- Three lamp glasses on a sewer crawler must stay pressed on their seals when water pushes them inward. This part backs them.
- Datum: the inner face of the lamp's front cover, on the lamp's centre lines; x across, y up.
- Glasses: 19.9 mm across, flush with that face, centred at (±24.5, 2) and (0, -1). Each lies on an O-ring of 18.5 mm mean diameter that must stay squeezed by 0.4 mm.
- Lenses: 17 mm across, on the same centres, reaching up to 0.2 mm from the glass.
- Pocket round the part: 71 x 26 mm with full round ends, centred at (0, 1).
- Cover threads: M2.5 at (±11, 9.5) and (±13.5, -7.5). Two more M2.5 screws pass through at (±12.3, 0.5).
- Load: 5 m of water, 13 N on each glass, besides the O-rings' push.
- 150 a year.

The windows have little freedom: a 17 mm lens must pass and a 19.9 mm glass must not. I make them 17.5 mm, which leaves the lens 0.25 mm all round and gives each glass a ledge of 1.2 mm.

What remains to choose is stiffness, because a plate that bows lets the O-rings relax. Stainless 316, 3.42 mm thick, is stiff and needs no coating. At 2 bar, four times the load, I estimate 0.07 mm of give, still to be tested, out of 0.4 mm of squeeze.

Four M2.5 screws stand between the windows, two above and two below the centre line, so the middle of the plate is held. Nothing holds its ends: they reach about 22 mm past the screws, and the plate gives most there.

The outline is laser-cut with 0.3 mm of play in the pocket. The windows are drilled: beside the outer ones only 1.7 mm of metal is left, half the plate's thickness, and the shop doesn't trust its laser there.

The part in build123d (millimetres):

```python
"""Lens plate. z runs toward the lamp's front cover, whose inner face lies at z = 3.42."""

from build123d import *

LAMP_LEDS, OPTIC_D = [(-24.5, 2), (0, -1), (24.5, 2)], 18
LENS_PLATE_T = 3.42
LENS_SCREWS = [(s * x, y) for s in (1, -1) for x, y in ((11, 9.5), (13.5, -7.5))]
LAMP_POCKET = (71, 26)
LAMP_POCKET_Y = 1
BEZEL_SCREWS = [(12.3, 0.5), (-12.3, 0.5)]
CLEARANCE = {1.6: 1.8, 2: 2.4, 2.5: 2.9, 3: 3.4, 4: 4.5, 5: 5.5, 6: 6.6, 8: 9}  # ISO 273, medium
BELOW = (Align.CENTER, Align.CENTER, Align.MAX)


def rounded(plane, size, radius, at=((0, 0),), grow=0):
    """Rectangles with round corners, or slots, grown all round by so much."""
    width, height, radius = size[0] + 2 * grow, size[1] + 2 * grow, radius + grow
    with BuildSketch(plane) as sketch:
        with Locations(*at):
            if 2 * radius > min(width, height) - 0.001:
                SlotOverall(max(width, height), min(width, height), rotation=0 if width > height else 90)
            else:
                RectangleRounded(width, height, radius)
    return sketch.sketch


def spots(plane, points, flip=False):
    """Places on a plane, looking along its normal or against it."""
    return [plane.location * Pos(*p) * Rot(180 * flip, 0, 0) for p in points]


def holes(places, diameter, depth, lead_in=0):
    with Locations(*places):
        Cylinder(diameter / 2, depth, align=BELOW, mode=Mode.SUBTRACT)
        if lead_in:
            Cone(diameter / 2, diameter / 2 + lead_in, lead_in, align=BELOW, mode=Mode.SUBTRACT)


top = Plane.XY.offset(LENS_PLATE_T)
with BuildPart() as plate:
    extrude(rounded(Plane.XY, LAMP_POCKET, 13, [(0, LAMP_POCKET_Y)], -0.3), LENS_PLATE_T)
    holes(spots(top, LAMP_LEDS), OPTIC_D - 0.5, LENS_PLATE_T)
    holes(spots(top, BEZEL_SCREWS + LENS_SCREWS), CLEARANCE[2.5], LENS_PLATE_T)

result = plate.part
```
